Design the door that closes the battery opening at the back of a hospital robot and carries its main switch, charging socket and USB socket. Heights are from the floor, x from the robot's middle, y to the rear.

- The opening in the 3 mm rear shell is 210 wide, from the hem at 170 up to 280, with 10 mm corners.
- The shell's outside is |x/a|^n + |y/b|^n = 1, with a, b, n = 212, 187, 2.3 at height 160 and 198, 175, 2.4 at 280; x then shrinks by 0.052·y/a.
- Four M4 rivet nuts sit at x ±117, heights 192 and 262. Their heads are 6.9 across and stand 0.5 proud.
- Foam tape 5 wide, squeezed to 1, seals the edge.
- Cut-outs, for a 2 mm panel: 30.2 x 22.2, 11.2 round, 15 x 17. Plugs and rocker should not stick out where they get knocked.

A hand may push with 40 N. The door is wiped with disinfectant. 30 a year.

The door has to follow a surface that curves both ways, and 30 a year doesn't pay for a mould, so I print it in resin and paint it. The skin is 2.5 mm thick and runs 1 mm off the shell, which is the squeezed tape.

It is 248 mm wide and reaches up to 287, so it laps 19 mm past the opening at each side and 7 at the top. The sides need more because the screws sit there, outside the tape. At each screw an 11 mm boss goes down to the shell and stands 4 mm above its face. Tightening then clamps boss on shell and can't crush the foam or bow the skin. A 0.5 mm relief under each boss takes the rivet nut's head.

Switch and sockets sit in a flat field, 104 x 36 mm, sunk about 34 mm into the curve. Its floor is 2 mm, as their catches need. A depth of 10 mm would hide the rocker but not a plug: a straight one is about 30 mm long outside its socket, so it would stick out some 20 mm and get knocked. The 34 mm take the plug and the 2 to 3 mm of its socket's rim. Switch and sockets sit 24 mm further in than a 10 mm field would put them, with the rocker's back at y 128, and I ask the wiring's designer to bend their leads to suit. The lower edge ends 0.5 mm above the hem.

The model, in build123d:

```python
"""Battery door, drawn in its place on the robot: z is the height from the floor, and y points to the rear"""

import math
from bisect import bisect
from functools import cache
from build123d import *

CUT, KEEP = Mode.SUBTRACT, Mode.INTERSECT
SIDES = (1, -1)  # the robot's left (+x), then its right
DRAFT = 3
TRUNK = [(120, 217, 185, 191, 2.3), (160, 212, 181, 187, 2.3), (280, 198, 172, 175, 2.4), (400, 181, 162, 160, 2.55), (500, 164, 153, 147, 2.9), (560, 155, 149, 140, 3.4),
         (610, 153, 146, 135, 4), (670, 159, 140, 129, 4.4), (750, 172, 130, 120, 4.4), (810, 176, 121, 113, 4.2), (870, 176, 112, 106, 4.2)]
HEM = 170
TRUNK_TOP = 824
SHIELD_HALF, SHIELD_TOP, SHIELD_HIGH, SHIELD_BLEND = 100, 630, 90, 22
HOLLOW_HALF, HOLLOW_LOW, HOLLOW_DEEP = 114, 300, 9
DISH_HALF, DISH_Z, DISH_HIGH, DISH_RIM, DISH_DEEP = 72, 388, 168, 0.4, 16
DOOR_W, DOOR_TOP, DOOR_R, DOOR_SIDE, DOOR_TURNS = 210, 280, 10, 19, {192: 56, 262: 54.5}  # the batteries' way out, open at the hem; the heights and turns of its screws
LID_WALL = 2.5
LID_LAP = 7
TAPE = 1
RIVET_NUT_HEAD = (6.9, 0.5)
DOOR_BOSS = (11, 4)
PORTS, PORTS_Y, PORTS_Z = (104, 36), 150, 228  # the door's sunk field for main switch, charging socket and USB; it hides a straight plug, 30 long
ROCKER_X, ROCKER_HOLE, JACK_X, JACK_HOLE, USB_X, USB_HOLE = -28, (30.2, 22.2), 8, 11.2, 34, (15, 17)
CLEAR = {2: 2.2, 2.5: 2.9, 3: 3.4, 4: 4.5, 5: 5.5, 6: 6.6}  # clearance holes


def blend(rows, at):
    """The row at that height, on curves that pass through the given rows and never overshoot them."""
    steps = [b[0] - a[0] for a, b in zip(rows, rows[1:])]
    rates = [[(v - u) / h for u, v in zip(a, b)] for a, b, h in zip(rows, rows[1:], steps)]
    slopes = [rates[0], *([2 * p * q / (p + q) if p * q > 0 else 0 for p, q in zip(a, b)] for a, b in zip(rates, rates[1:])), rates[-1]]
    k = min(max(bisect([r[0] for r in rows], at) - 1, 0), len(steps) - 1)
    t, h = (at - rows[k][0]) / steps[k], steps[k]
    return [(1 + 2 * t) * (1 - t) ** 2 * a + t * (1 - t) ** 2 * h * p + t * t * (3 - 2 * t) * b + t * t * (t - 1) * h * q for a, b, p, q in zip(rows[k], rows[k + 1], slopes[k], slopes[k + 1])]


def oval(half, deep, full, turn):
    """The point of a section that lies at that turn from its side. full: 2 is an ellipse, 5 nearly square."""
    c, s = math.cos(turn), math.sin(turn)
    r = (abs(c) ** full + abs(s) ** full) ** (-1 / full)
    return half * r * c, deep * r * s


def ease(inside, width):
    """0 outside an edge, 1 from width inside it, and a smooth step between."""
    t = min(max(inside / width, 0), 1)
    return t * t * (3 - 2 * t)


def relief(x, z):
    """How far the belly lies out of the plain body: the shield under the screen, the hollow below it and the oval dish."""
    shield = ease((1 - ((abs(x) / SHIELD_HALF) ** 3 + (max(SHIELD_TOP - z, 0) / SHIELD_HIGH) ** 3) ** (1 / 3)) * SHIELD_HIGH + SHIELD_BLEND / 2, SHIELD_BLEND)
    hollow = ease(HOLLOW_HALF - abs(x), 32) * ease(z - HOLLOW_LOW, 180) * ease(SHIELD_TOP + 10 - z, 70)
    dish = ease(1 - math.hypot(x / DISH_HALF, (z - DISH_Z) / DISH_HIGH), DISH_RIM) * (1 - 0.8 * ease(z - DISH_Z, DISH_HIGH))
    return -HOLLOW_DEEP * hollow * (1 - 0.75 * shield) - DISH_DEEP * dish


def trunk_point(side, z, turn):
    """A point of the body's outside; side -1 is the front, 1 the rear; turn runs from 0 at the left seam to 180 at the right."""
    _, half, front, rear, full = blend(TRUNK, z)
    x, y = oval(half, front if side < 0 else rear, full, math.radians(turn))
    x *= 1 - math.tan(math.radians(DRAFT)) * y / half
    return Vector(x, side * (y + (relief(x, z) if side < 0 else 0)), z)


def trunk_place(side, z, turn, inset=0.0):
    """The plane that touches the body there, its z pointing out and its y up."""
    across = (trunk_point(side, z, turn + 0.2) - trunk_point(side, z, turn - 0.2)) * side
    out = across.cross(trunk_point(side, z + 0.5, turn) - trunk_point(side, z - 0.5, turn)).normalized()
    return Plane(trunk_point(side, z, turn) - out * inset, across, out)


@cache
def trunk(side, inset=0.0):
    """All that lies behind the front skin (or before the rear skin), inset from the outside; it runs past the hem, the top and the seams."""
    columns, levels = (61, 65) if side < 0 else (41, 41)
    low, high = HEM - 24 - inset, TRUNK_TOP + 24 + inset
    grid = [[trunk_place(side, low + (high - low) * k / (levels - 1), -6 + 192 * i / (columns - 1), inset).origin for i in range(columns)] for k in range(levels)]
    return Solid.extrude(Face.make_surface_from_array_of_points(grid, tol=0.12, min_deg=3, max_deg=3), (0, -side * (260 + inset), 0))


def facing(x=0.0, y=0.0, z=0.0, way=1):
    """A plane through that point that looks to the front (way 1) or to the rear (way -1), its y up."""
    return Plane((x, y, z), (way, 0, 0), (0, -way, 0))


def rod(plane, d, low, high):
    """A cylinder along a plane's z."""
    return Solid.make_cylinder(d / 2, high - low, plane.offset(low))


def door_screws():
    return [trunk_place(1, z, 90 + hand * (90 - turn)) for z, turn in DOOR_TURNS.items() for hand in SIDES]


field, low, high = facing(0, PORTS_Y, PORTS_Z, -1), HEM + 0.5, DOOR_TOP + LID_LAP
with BuildPart() as kept:  # what stays of the inside: the floor and walls of the sunk field
    with BuildSketch(field.offset(-2)):
        RectangleRounded(PORTS[0] + 4, PORTS[1] + 4, 8)
    extrude(amount=50)
with BuildPart() as door:
    with BuildSketch(facing(0, 100, (low + high) / 2, -1)):
        RectangleRounded(DOOR_W + 2 * DOOR_SIDE, high - low, DOOR_R)
    extrude(amount=100)
    add(trunk(1, -TAPE - LID_WALL), mode=KEEP)
    add(trunk(1, -TAPE) - kept.part, mode=CUT)
    with BuildSketch(field):
        RectangleRounded(*PORTS, 6)
    extrude(amount=50, mode=CUT)
    with BuildSketch(field):
        for x, size in ((ROCKER_X, ROCKER_HOLE), (USB_X, USB_HOLE)):
            with Locations((x, 0)):
                Rectangle(*size)
        with Locations((JACK_X, 0)):
            Circle(JACK_HOLE / 2)
    extrude(amount=-3, mode=CUT)
    add([rod(at, DOOR_BOSS[0], 0, DOOR_BOSS[1]) for at in door_screws()])  # each boss bears on the shell, and on its nut's head
    for d, high in ((CLEAR[4], DOOR_BOSS[1] + 1), (RIVET_NUT_HEAD[0] + 0.6, RIVET_NUT_HEAD[1])):
        add([rod(at, d, -1, high) for at in door_screws()], mode=CUT)

result = door.part
```
